A packaging head hangs from this piece and turns with it through half a turn. Heights count from the face on which the drive gear bears, upward; angles are seen from above. Below it lie the gear and a plate, together 44 mm thick, with 28 mm bores; six M8 screws come up through them on a 48 mm circle from 30°, with a 5 mm pin at 300° standing 10 mm up. Above, a bearing ring of 55 mm bore and 15 mm width begins at 26 mm. A hub enters the ring 3 mm from the top and is clamped down by six M8 screws on a 30 mm circle from 0°, with a 5 mm pin at 30° on a 42 mm circle. A lip seal for a 70 mm shaft runs between 8.5 and 18.5 mm. The loaded head weighs 48 kg, and stopping it brings 186 N m on average. Ten are needed a year.

Gear, seal and bearing must share one axis. I turn the long lower pilot first and hold the piece by it for the rest.

The pilot is 0.03 mm under 28 mm and 43 mm long, so it centres gear and plate and ends 1 mm inside. The 70 mm body carries the seal, and a taper of 2 mm over 5 mm leads in the lip.

The upper spigot is 11.5 mm long. With the hub's 3 mm, that leaves 0.5 mm free inside the 15 mm ring, so the screws clamp the ring and not spigot against hub. Tightened to 23 kN each, they grip with about 6 x 23 kN x 0.15 x 31 mm = 640 N m.

Threads come from both ends of a body only 37.5 mm high, so they are short: 17 mm below and 14 mm above. C45 steel holds such screws at those depths, and gives the lip a sound running surface.

The model, in build123d:

```python
"""Spindle. The face that the gear bears on lies on z = 0."""

import math
from build123d import *

PITCH = {3: 0.5, 4: 0.7, 5: 0.8, 6: 1, 8: 1.25, 10: 1.5}
TAP_DRILL = {3: 2.5, 4: 3.3, 5: 4.2, 6: 5, 8: 6.8, 10: 8.5}
LEAD_IN = 0.5
DOWEL_D = 5
DOWEL_DEEP = 11
DOWEL_TIGHT = 0.02  # a dowel is pressed into one piece, whose hole is this much smaller, and slides in the other
PRESS_D = DOWEL_D - DOWEL_TIGHT
HUB_M, HUB_CIRCLE, HUB_SCREWS, HUB_START, HUB_DOWEL_ANGLE, PILOT_D = 8, 48, 6, 30, 300, 28
ARM_LOW = 554
ARM_T = 15
ARM_TOP = ARM_LOW + ARM_T
BEARING_BORE = 55
BEARING_W = 15
HOUSING_FLANGE_T = 20
BEARING_TOP = ARM_TOP + HOUSING_FLANGE_T
BEARING_LOW = BEARING_TOP - BEARING_W
FIT_PLAY = 0.03  # pilots and spigots that slide together
FACE_W = 20
GEAR_LOW = 528
GEAR_TOP = GEAR_LOW + FACE_W
SPINDLE_D, SPINDLE_SPIGOT_L, PILOT_L, HUB_DEEP = 70, 11.5, 43, 17
SPINDLE_L = BEARING_LOW - GEAR_TOP
LEVER_M, LEVER_CIRCLE, LEVER_SCREWS, LEVER_DEEP = 8, 30, 6, 14  # the head hangs on these, and their grip takes the stops' torque; like the hub screws they are class 12.9, tightened to 37 N m
LEVER_DOWEL_CIRCLE, LEVER_DOWEL_ANGLES = 42, (30, 150, 270)
DOWN = (Align.CENTER, Align.CENTER, Align.MAX)
Z = Vector(0, 0, 1)


def polar(diameter, angle):
    return (diameter / 2 * math.cos(math.radians(angle)), diameter / 2 * math.sin(math.radians(angle)))


def circle_of(diameter, count, start=0):
    return [polar(diameter, start + k * 360 / count) for k in range(count)]


def at_z(z, points):
    return [(x, y, z) for x, y in points]


HUB_HOLES, HUB_DOWEL = circle_of(HUB_CIRCLE, HUB_SCREWS, HUB_START), [polar(HUB_CIRCLE, HUB_DOWEL_ANGLE)]
LEVER_HOLES = circle_of(LEVER_CIRCLE, LEVER_SCREWS)
SPINDLE_DOWEL, *LEVER_DOWELS = [polar(LEVER_DOWEL_CIRCLE, angle) for angle in LEVER_DOWEL_ANGLES]


def at(point, axis=Z, x_dir=None):
    """The place at a point whose Z runs along axis."""
    return Location(Plane(origin=point, x_dir=x_dir, z_dir=axis))


def mouths(points, way):
    """Places for holes that enter at these points and run along way."""
    return Locations(*[at(point, -way) for point in points])


def drilled(d, deep):
    Cylinder(d / 2, deep, align=DOWN, mode=Mode.SUBTRACT)


def tapped(m, deep):
    drilled(m, deep)
    drilled(TAP_DRILL[m], deep + 2 * PITCH[m])


def seat(d, deep):
    """A reamed or bored hole with its lead-in."""
    drilled(d, deep)
    Cone(d / 2, d / 2 + LEAD_IN, LEAD_IN, align=DOWN, mode=Mode.SUBTRACT)


def blind_dowel(d=DOWEL_D):
    seat(d, DOWEL_DEEP)


def half_section(points):
    """The face that a turned piece is revolved from; points are (radius, z)."""
    with BuildSketch(Plane.XZ) as section:
        with BuildLine():
            Polyline(*points, close=True)
        make_face()
    return section.sketch


SPINDLE_H = SPINDLE_L + SPINDLE_SPIGOT_L
SPINDLE_UPPER = [(BEARING_BORE / 2 - 1, SPINDLE_H), (BEARING_BORE / 2, SPINDLE_H - 1), (BEARING_BORE / 2, SPINDLE_L), (SPINDLE_D / 2 - 2, SPINDLE_L), (SPINDLE_D / 2, SPINDLE_L - 5)]
SPINDLE_LOWER = [((PILOT_D - FIT_PLAY) / 2 - 1, -PILOT_L), ((PILOT_D - FIT_PLAY) / 2, 1 - PILOT_L), ((PILOT_D - FIT_PLAY) / 2, 0), (SPINDLE_D / 2, 0)]

with BuildPart() as spindle:
    revolve(half_section([(0, SPINDLE_H), *SPINDLE_UPPER, *reversed(SPINDLE_LOWER), (0, -PILOT_L)]), Axis.Z)
    with mouths(at_z(0, HUB_HOLES), Z):
        tapped(HUB_M, HUB_DEEP)
    with mouths(at_z(0, HUB_DOWEL), Z):
        blind_dowel()
    with Locations(*at_z(SPINDLE_H, LEVER_HOLES)):
        tapped(LEVER_M, LEVER_DEEP)
    with Locations((*SPINDLE_DOWEL, SPINDLE_H)):
        blind_dowel(PRESS_D)

result = spindle.part
```
